One hand-turned lid a year, for a box that holds two steel balls under water. It keeps them in when the vehicle rolls over, and a wet or gloved hand swings it aside to load.

Count from the lid's pivot at the box's top face, x to port, y aft. The box top covers x ±34 and y 1 to 36. The two 28 mm chambers lie at x ±16.5, y 18.5. The pivot screw has a 4 mm shoulder, 6 mm long, and a 7 mm head. A rubber ring of 2 mm cord goes between head and lid, and its friction must hold the lid wherever it is left.

On the port side a neighbour's ear starts at y 39, between x 41 and 51, 42 mm below the top. Allow a 20 N push by hand.

Friction at the pivot sets the thickness. The shoulder is 6 mm long, so a lid of 4.4 mm leaves 1.6 mm for the 2 mm rubber ring. Squeezed by 0.4 mm, the ring holds the lid where it is turned.

The plate is 68 × 35 mm and covers the box top. A round boss carries the 4.3 mm pivot hole just outside the box, so the lid swings off both chambers together.

For a gloved hand, a handle 24 mm wide goes down the port side and then slopes outward to x 84. Its inner face meets the side of the box and stops the lid when shut. It runs from y 12 to y 36, 3 mm short of the ear. As it swings it passes the box's front corners with 2 mm to spare, and it meets the far side after 218°; half a turn bares both chambers.

I print it in PETG with the flat top on the bed, so the handle grows upward. Its slope leans only 25° from the bed and needs support. Its stalk is 12 × 24 mm: 20 N at the tip, 64 mm from the root, gives up to 2.3 MPa across the layers.

The weak spot is where the handle joins the plate, a face only 4.4 mm thick, and it sets the handle's width. There the same 20 N has a lever of 70 mm. On a handle 12 mm wide, 1400 N mm on a section modulus of 38.7 mm³ would give 36 MPa at a sharp inner corner, and printed PETG breaks at about 45 MPa, so the handle might snap off. At 24 mm the modulus is 77.4 mm³ and the stress 18 MPa.

The model, in build123d:

```python
"""Dropper lid. The brief counts from the pivot at the box's top face, which lies here at (0, -53, 86); the axes point the same way."""

from build123d import *

BOX_W = 68
BOX_FRONT = -52
BOX_BACK = -17
BOX_TOP = 86
LID_PIVOT = (0, -53)
LID_BOSS = 6
LID_T = 4.4
LID_NOTCH, LID_NOTCH_Y = (2, 12, 2), -31
LID_HANDLE, HANDLE_T = [(34, BOX_TOP + LID_T), (34, 57), (76, 38, 2), (86, 41, 1), (46, 60), (46, BOX_TOP + LID_T, 2)], 24  # wide, as its root is only as thick as the plate


def outline(corners):
    """A flat face through corners (x, y) or (x, y, radius)."""
    with BuildSketch() as face:
        Polygon(*[corner[:2] for corner in corners], align=None)
        for x, y, *radius in corners:
            if any(radius):
                fillet(face.vertices().sort_by_distance((x, y, 0))[0], radius[0])
    return face.sketch


def holes(spots, diameter, on=Plane.XY, depth=None):
    """Right through, or to a depth below the plane."""
    with Locations(on), Locations(*spots):
        if depth:
            Cylinder(diameter / 2, depth, align=(Align.CENTER, Align.CENTER, Align.MAX), mode=Mode.SUBTRACT)
        else:
            Hole(diameter / 2)


def slab(width, length, radius, z0, z1, at=(0, 0), mode=Mode.ADD):
    with BuildSketch(Plane.XY.offset(z0)) as face, Locations(at):
        RectangleRounded(width, length, radius) if radius else Rectangle(width, length)
    extrude(face.sketch, z1 - z0, mode=mode)


with BuildPart() as lid:
    slab(BOX_W, BOX_BACK - BOX_FRONT, 0, BOX_TOP, BOX_TOP + LID_T, at=(0, (BOX_BACK + BOX_FRONT) / 2))
    with Locations((*LID_PIVOT, BOX_TOP)):
        Cylinder(LID_BOSS, LID_T, align=(Align.CENTER, Align.CENTER, Align.MIN))
    extrude(Plane.XZ.offset(-BOX_BACK) * outline(LID_HANDLE), HANDLE_T)
    holes([LID_PIVOT], 4.3)
    slab(*LID_NOTCH[:2], 0, BOX_TOP, BOX_TOP + LID_NOTCH[2], at=((LID_NOTCH[0] - BOX_W) / 2, LID_NOTCH_Y), mode=Mode.SUBTRACT)

result = lid.part
```
